Inside the robot's housing, a frame of three upright panels carries the lamp tower. This one stands across the front, and its neighbours are the two side panels. For service one of those is taken away, and this one then bears about 100 N of weight.

Datum: centre line, tower axis (f, forward), floor. It stands on a deck at 227 mm with M5 threads at (±90, f 222), and carries a plate at 464 mm, which reaches f 232 and is later screwed down from above with M5 at (±90, f 185). A push on the tower puts 137 N sideways into its top.

Batteries stand behind it up to f 196, in a tray whose lip reaches f 199 and ends 254 mm above the floor. On its front it holds a computer (1.3 kg, 40 W; M5 on 178 × 70, centred 390 high) and a router (0.25 kg; M5 108 apart, 295 high). Both must be earthed and the computer cooled through it. Screws must be reachable from above or in front. 300 a year.

A Z section answers the access question. The foot turns forward, away from the batteries, so a driver reaches its screws from above until the plate is on; after that, a hex key reaches them from in front. The top flange turns back under the plate. The web's rear face stands at f 202, 3 mm clear of the tray's lip. The units' clinch nuts stand 2 mm out behind it, and M5 × 8 screws through 2 mm ears end at f 199; all of them are above the lip and 3 mm or more clear of the batteries.

The material is 3 mm aluminium 5052, laser-cut and folded with a 4 mm inside radius. It spreads the computer's heat, and it stays bare so that both units are earthed through their screws.

Sideways, the panel works in its own plane, where sheet is stiff: 137 N × 237 mm over screws 180 mm apart is 180 N at each foot. The weight acts with an offset of at most 37 mm between the screw lines: 3.7 N m on 230 × 3² / 6 = 345 mm³, or 11 MPa.

Three millimetres is thin for M5 threads, so clinch nuts take the top screws and the units' screws. The feet have 5.5 mm clearance holes.

The part in CadQuery (millimetres):

```python
"""Front panel. A Z section, so that a driver reaches the screws of its foot from above until the plate is on.

Forward is -y here, so y = -f; z is the height above the floor.
"""

import cadquery as cq

SIDES = (1, -1)  # the robot's left (+x), then its right
CLEAR = {3: 3.4, 4: 4.5, 5: 5.5, 6: 6.6, 8: 9, 10: 11}  # ISO 273, medium
CLINCH_HOLE = 6.4
DECK_Z, DECK_T = 222, 5
DECK_TOP = DECK_Z + DECK_T
FRAME_Y0 = -202
FRAME_TOP = 464
PANEL_T = 3
PANEL_R = 4
PANEL_FLANGE = 30
FRONT_PANEL_W = 230
FRONT_SCREW_X = (-90, 90)
FLANGE_SCREW = 20
COMPUTER_Z = 390
COMPUTER_EARS = (178, 70)
ROUTER_Z = 295
ROUTER_EARS = (108, 0)


def corners(dx, dy, x=0, y=0):
    """A rectangular hole pattern; a span of 0 gives a pair."""
    return sorted({(x + a * dx / 2, y + b * dy / 2) for a in SIDES for b in SIDES})


def pegs(points, d, z0, z1, plane="XY"):
    return cq.Workplane(plane).workplane(offset=z0).pushPoints(points).circle(d / 2).extrude(z1 - z0)


FRONT_FLANGE_SCREWS = [(x, FRAME_Y0 - FLANGE_SCREW) for x in FRONT_SCREW_X]
FRONT_UNIT_SCREWS = corners(*COMPUTER_EARS, 0, COMPUTER_Z) + corners(*ROUTER_EARS, 0, ROUTER_Z)  # x, z
FRONT_TOP_SCREWS = [(x, FRAME_Y0 - PANEL_T + FLANGE_SCREW) for x in FRONT_SCREW_X]

t = PANEL_T
back, front = FRAME_Y0, FRAME_Y0 - t
section = [
    (back - PANEL_FLANGE, DECK_TOP),
    (back, DECK_TOP),
    (back, FRAME_TOP - t),
    (front + PANEL_FLANGE, FRAME_TOP - t),
    (front + PANEL_FLANGE, FRAME_TOP),
    (front, FRAME_TOP),
    (front, DECK_TOP + t),
    (back - PANEL_FLANGE, DECK_TOP + t),
]
bends = [
    (back, DECK_TOP, PANEL_R + t),
    (front, DECK_TOP + t, PANEL_R),
    (front, FRAME_TOP, PANEL_R + t),
    (back, FRAME_TOP - t, PANEL_R),
]

part = cq.Workplane("YZ").polyline(section).close().extrude(FRONT_PANEL_W / 2, both=True)
for y, z, r in bends:
    part = part.edges("|X").edges(cq.selectors.NearestToPointSelector((0, y, z))).fillet(r)

result = (
    part
    .cut(pegs(FRONT_FLANGE_SCREWS, CLEAR[5], DECK_TOP, DECK_TOP + t))
    .cut(pegs(FRONT_TOP_SCREWS, CLINCH_HOLE, FRAME_TOP - t, FRAME_TOP))
    .cut(pegs(FRONT_UNIT_SCREWS, CLINCH_HOLE, -FRAME_Y0, t - FRAME_Y0, "XZ"))
)
```
